A washbasin top closes a wall-hung cabinet 600 mm wide and 450 deep, whose 15 mm boards form a level frame. It must bear 1,500 N spread over it and weigh under 6 kg; 10,000 are made a year.

Heights are from the frame's top. A drawer's walls reach up to 122 mm below it, and up to 2.5 mm higher when adjusted; they need 5 mm of air. Round the waste the drawer leaves a gap 120 mm wide, open to the rear, from 135 to 310 mm off the wall, and it slides forward 225 mm.

The tap needs a 35 mm hole with a 30 mm radius free beneath. The waste needs a 45 mm hole and a coned seat 63 mm across. A separate overflow channel is bonded on below: its sump, 64 mm inside, centres on the waste, and its duct climbs the bowl's rear, standing out 21 mm from it. The overflow's trim ring fits a 21 mm hole.

I press it in melamine resin: at 8 mm walls it comes to about 4.8 kg, and a steel mould pays at this volume. The deck is 610 × 455 mm, overhanging 5 mm at the front and sides so that drips fall clear. A skirt 12 mm wide stands on the frame.

The bowl is about 475 × 270 mm across its rounded rim and 120 deep, one arc from left to right, falling 3.5° from front and rear to the waste. Its underside stays 12 mm above the drawer's nearest wall, or over 9 with the drawer raised. The front and rear walls lean 3° and the other upright faces 1° or more, to leave the mould.

The waste sits 243 mm from the wall, inside the drawer's gap. A 64 mm boss below centres the sump. The tap hole is 55 mm from the wall, clear of the duct. The overflow hole lies across the mould's pull, so it is drilled afterwards, 35 mm below the deck.

The model, in FreeCAD:

```python
"""Basin. The origin is on the deck, above the waste: the frame's top is at z = -15 and the wall at y = 243."""

from math import cos, hypot, radians, sin, sqrt, tan
import FreeCAD as App
import Part
from FreeCAD import Vector

WIDTH = 600
DEPTH = 450
OVERHANG, EDGE, FRONT_CORNER, REAR_CORNER, EDGE_RADIUS = 5, 15, 5, 1.5, 1
BOWL_LENGTH, BOWL_WIDTH, BOWL_SETBACK = 469, 258, 243
BOWL_BLEND, RIM_RADIUS = 10, 6
BOWL_DRAFT, DRAFT = 3, 1  # upright walls lean for the mould
WASTE_DEPTH, BOWL_FALL, VALLEY = 120, 3.5, 25  # the floor falls so many degrees to the waste, and rounds off there
BASIN_WALL, SKIRT, ROOT_RADIUS = 8, 12, 3
TAP_HOLE, TAP_SETBACK = 35, 55  # the hole's size is that of EN 31
OVERFLOW = 21
OVERFLOW_DROP = 35
WASTE_HOLE = 45
WASTE_SEAT = 63
BOSS, BOSS_HEIGHT = 64, 4
TOP_MIDDLE = BOWL_SETBACK - (DEPTH + OVERHANG) / 2
BOSS_DEPTH = WASTE_DEPTH + BASIN_WALL + BOSS_HEIGHT


def bowl(grow=0):
    """The room in the bowl, or grown by a wall: an arc between two steep walls, with an even fall to the waste."""
    half, above = BOWL_WIDTH / 2 + grow, 20
    sections = []
    for y in [k / 4 * (BOWL_WIDTH / 2 + EDGE) for k in range(-4, 5)]:
        depth = WASTE_DEPTH - (hypot(y, VALLEY) - VALLEY) * tan(radians(BOWL_FALL))
        radius = (BOWL_LENGTH ** 2 / 4 + depth ** 2) / (2 * depth)
        reach = sqrt((radius + grow) ** 2 - (radius - depth - above) ** 2)
        left, right = Vector(-reach, -y, above), Vector(reach, -y, above)
        arc = Part.Arc(left, Vector(0, -y, -depth - grow), right).toShape()
        sections.append(Part.Wire([arc, Part.makeLine(right, left)]))
    corners = [
        Vector(-WIDTH, y * half + y * z * tan(radians(BOWL_DRAFT)), z)
        for y, z in ((1, 200), (-1, 200), (-1, -200), (1, -200))
    ]
    walls = Part.Face(Part.makePolygon(corners + corners[:1])).extrude(Vector(2 * WIDTH, 0, 0))
    room = Part.makeLoft(sections, True, False, False, 8).common(walls)
    return room.makeFillet(BOWL_BLEND + grow, [e for e in room.Edges if e.CenterOfMass.z < 0])


def overflow_mouth():
    """On the bowl's rear wall, looking into the bowl."""
    lean = radians(BOWL_DRAFT)
    origin = Vector(0, BOWL_WIDTH / 2 - OVERFLOW_DROP * tan(lean), -OVERFLOW_DROP)
    normal = Vector(0, -cos(lean), sin(lean))
    return origin, normal


def tapered_block(width, depth, front, rear, height, taper):
    """A block up from the foot of the deck's edge, with round front and rear corners and sides that lean inwards."""
    sections = []
    for rise in (0, height):
        inset = rise * tan(radians(taper))
        arcs = []
        for x, y, corner, start in ((1, -1, front, 270), (1, 1, rear, 0), (-1, 1, rear, 90), (-1, -1, front, 180)):
            centre = Vector(x * (width / 2 - corner), TOP_MIDDLE + y * (depth / 2 - corner), rise - EDGE)
            arcs.append(Part.makeCircle(corner - inset, centre, Vector(0, 0, 1), start, start + 90))
        edges = []
        for arc, following in zip(arcs, arcs[1:] + arcs[:1]):
            edges += [arc, Part.makeLine(arc.Vertexes[-1].Point, following.Vertexes[0].Point)]
        sections.append(Part.Wire(edges))
    return Part.makeLoft(sections, True, True)


def basin_moulding():
    """A deck with a skirt that stands on the carcass, the bowl, a coned seat for the waste, and the tap hole."""
    room, shell = bowl(), bowl(BASIN_WALL)
    basin = tapered_block(WIDTH + 2 * OVERHANG, DEPTH + OVERHANG, FRONT_CORNER, REAR_CORNER, EDGE, DRAFT)
    top = max(basin.Faces, key=lambda f: f.CenterOfMass.z)
    basin = basin.makeFillet(EDGE_RADIUS, top.Edges)
    hollow = tapered_block(
        WIDTH + 2 * (OVERHANG - SKIRT), DEPTH + OVERHANG - 2 * SKIRT, SKIRT, SKIRT, EDGE - BASIN_WALL, 5
    )
    above_deck = Part.makeBox(2 * WIDTH, 2 * DEPTH, 100, Vector(-WIDTH, -DEPTH, -BASIN_WALL))
    basin = basin.cut(hollow).fuse(shell.cut(above_deck))
    undersides = [f for f in basin.Faces if isinstance(f.Surface, Part.Plane) and f.normalAt(0, 0).z < -0.999]
    underside = max(undersides, key=lambda f: f.CenterOfMass.z)
    basin = basin.makeFillet(ROOT_RADIUS, underside.Edges)
    boss = Part.makeCone(
        BOSS / 2, BOSS / 2 + 2 * BOSS_HEIGHT * tan(radians(DRAFT)), 2 * BOSS_HEIGHT, Vector(0, 0, -BOSS_DEPTH)
    )
    basin = basin.fuse(boss).cut(room)
    top = max(basin.Faces, key=lambda f: f.CenterOfMass.z)
    rim = min(top.Wires, key=lambda w: w.BoundBox.XLength)
    basin = basin.makeFillet(RIM_RADIUS, rim.Edges)

    seat = -WASTE_DEPTH - (WASTE_SEAT - WASTE_HOLE) / 2 * tan(radians(30))
    profile = [
        Vector(x, 0, z)
        for x, z in (
            (0, -BOSS_DEPTH), (WASTE_HOLE / 2, -BOSS_DEPTH), (WASTE_HOLE / 2 + 0.2, seat), (WASTE_SEAT / 2, -WASTE_DEPTH),
            (WASTE_SEAT / 2 + 3, -WASTE_DEPTH + 3), (0, -WASTE_DEPTH + 3),
        )
    ]
    waste = Part.Face(Part.makePolygon(profile + profile[:1])).revolve(Vector(0, 0, 0), Vector(0, 0, 1), 360)
    tap = Part.makeCone(
        TAP_HOLE / 2,
        TAP_HOLE / 2 + BASIN_WALL * tan(radians(DRAFT)),
        BASIN_WALL,
        Vector(0, BOWL_SETBACK - TAP_SETBACK, -BASIN_WALL),
    )
    return basin.cut(waste).cut(tap)


moulding = basin_moulding()
mouth, inwards = overflow_mouth()
overflow = Part.makeCylinder(OVERFLOW / 2, 2 * BASIN_WALL, mouth, inwards * -1)

result = moulding.cut(overflow)
Part.show(result)
```
